Needed: 20,000 a year, four for each racing quadcopter. The part carries one motor out from the body, and one shape must serve all four corners.

Datum: the aircraft's centre. The arm's axis runs at 38° from the cross axis.

- Flat plates clamp it above and below, out to about 38.5 mm.
- M3 clamp bolts cross the axis at 11 and 31 mm.
- A board screw stands 21.4 mm along and 2.6 mm to one side. Its head, 5.6 mm across and 2.4 mm high, lies within the arm's thickness and comes out from below.
- Each arm keeps to its own quadrant between the aircraft's centre planes.
- Motor axis at 110 mm. Hole patterns: 16 x 19 mm for M3, 12 x 16 mm for M2. The shaft end needs a 7 mm opening.
- Peak thrust is 10 N, upward.
- Mass at most 15 g.

Mass and bending decide this part. I rout it from 4 mm carbon-reinforced phenolic laminate: about 2,200 mm² × 4 mm × 1.5 g/cm³ = 13 g. In aluminium the same shape weighs 24 g.

The worst section is at the outer bolt hole, where 15.9 mm of width remains. There 10 N × 79 mm gives 19 MPa. Beyond the clamp the arm narrows to a 16.4 mm waist, then widens to a 28.7 mm motor pad.

The root ends in two flanks, each 0.1 mm inside a centre plane, so four roots nest. The outline and the offset 6.2 mm head hole are handed, but the faces are flat. Turned over, the same arm fits the opposite hand.

Four radial slots, 3.2 mm wide, take both motor patterns. One pair spans 13 to 19 mm between end centres, the other 15 to 20 mm. An M2 head, about 4 mm across, overlaps a slot by only 0.4 mm a side, and its screw can sit 0.6 mm off centre, so M2 motors need a 5 mm washer under each head. The shaft hole is 7.5 mm, which leaves 1.15 mm of web to the nearer slots. A second 7.5 mm hole lightens the tip.

The part in FreeCAD (millimetres):

```python
"""Arm."""

import math
import FreeCAD as App
import Part
from FreeCAD import Vector

ARM_T = 4
M3_HOLE = 3.2
WHEELBASE = 220
MOTOR_R = WHEELBASE / 2
ARM_ANGLE = 38  # from the cross axis
ARM_ROOT_HALF = 12
ARM_GAP = 0.1  # from each root flank to the frame's centre planes
ARM_ROOT_R = 3
ARM_SIDE = [(42, 8.2, 100), (93.5, 8.2, 32), (111, 15.6, 12), (132.5, 4.2, 6)]  # waist, flare, pad, tip
ARM_BOLTS = (11, 31)  # through bottom plate, arm and power board; the inner one goes in from below
SHAFT_HOLE = 7.5  # small enough to leave a web beside the nearer slots
TIP_HOLE, TIP_HOLE_AT = 7.5, 122.5
MOTOR_SLOTS = [(45, 13, 19), (135, 15, 20)]  # angle, and across the centres of a pair's inner and outer ends: the 16 x 19 M3 pattern of 22 mm stators and the 12 x 16 M2 of 18 mm ones
HEAD_HOLE = 6.2  # in arm and bottom plate: a board post's screw goes in and out through it
STACK = 30.5  # standard flight controller pattern


def turned(x, y, angle):
    c, s = math.cos(math.radians(angle)), math.sin(math.radians(angle))
    return x * c - y * s, x * s + y * c


def rounded(corners):
    """A polygon with a radius of its own at each corner."""
    points = [Vector(x, y, 0) for x, y, _ in corners]
    arcs = []
    for i, (_, _, r) in enumerate(corners):
        p = points[i]
        u = (points[i - 1] - p).normalize()
        v = (points[(i + 1) % len(points)] - p).normalize()
        half = u.getAngle(v) / 2
        t = r / math.tan(half)
        middle = p + (u + v).normalize() * (r / math.sin(half) - r)
        arcs.append((p + u * t, middle, p + v * t))
    edges = []
    for i, (start, middle, end) in enumerate(arcs):
        edges.append(Part.Arc(start, middle, end).toShape())
        edges.append(Part.LineSegment(end, arcs[(i + 1) % len(arcs)][0]).toShape())
    return Part.Face(Part.Wire(edges))


def hole(x, y, diameter):
    return Part.makeCylinder(diameter / 2, ARM_T, Vector(x, y, 0))


def slot(start, end, width):
    """A slot along x, from centre to centre of its ends."""
    r = width / 2
    a, b = Vector(start, -r, 0), Vector(end, -r, 0)
    c, d = Vector(end, r, 0), Vector(start, r, 0)
    wire = Part.Wire([
        Part.LineSegment(a, b).toShape(),
        Part.Arc(b, Vector(end + r, 0, 0), c).toShape(),
        Part.LineSegment(c, d).toShape(),
        Part.Arc(d, Vector(start - r, 0, 0), a).toShape(),
    ])
    return Part.Face(wire).extrude(Vector(0, 0, ARM_T))


flank = (ARM_ROOT_HALF - ARM_GAP) / math.cos(math.radians(ARM_ANGLE)), (ARM_ROOT_HALF - ARM_GAP) / math.sin(math.radians(ARM_ANGLE))
root = [(ARM_GAP, flank[0], 1), (ARM_GAP, ARM_GAP, ARM_ROOT_R), (flank[1], ARM_GAP, 1)]  # the four roots nest at the centre
outline = [(*turned(x, y, -ARM_ANGLE), r) for x, y, r in root] + [(x, -y, r) for x, y, r in ARM_SIDE] + ARM_SIDE[::-1]
arm = rounded(outline).extrude(Vector(0, 0, ARM_T))

holes = [hole(MOTOR_R, 0, SHAFT_HOLE)]
for angle, near, far in MOTOR_SLOTS:
    for turn in (angle, angle + 180):
        motor_slot = slot(near / 2, far / 2, M3_HOLE)
        motor_slot.rotate(Vector(0, 0, 0), Vector(0, 0, 1), turn)
        motor_slot.translate(Vector(MOTOR_R, 0, 0))
        holes.append(motor_slot)
holes.append(hole(TIP_HOLE_AT, 0, TIP_HOLE))
holes.append(hole(*turned(STACK / 2, STACK / 2, -ARM_ANGLE), HEAD_HOLE))
holes += [hole(along, 0, M3_HOLE) for along in ARM_BOLTS]

result = arm.cut(holes)
Part.show(result)
```
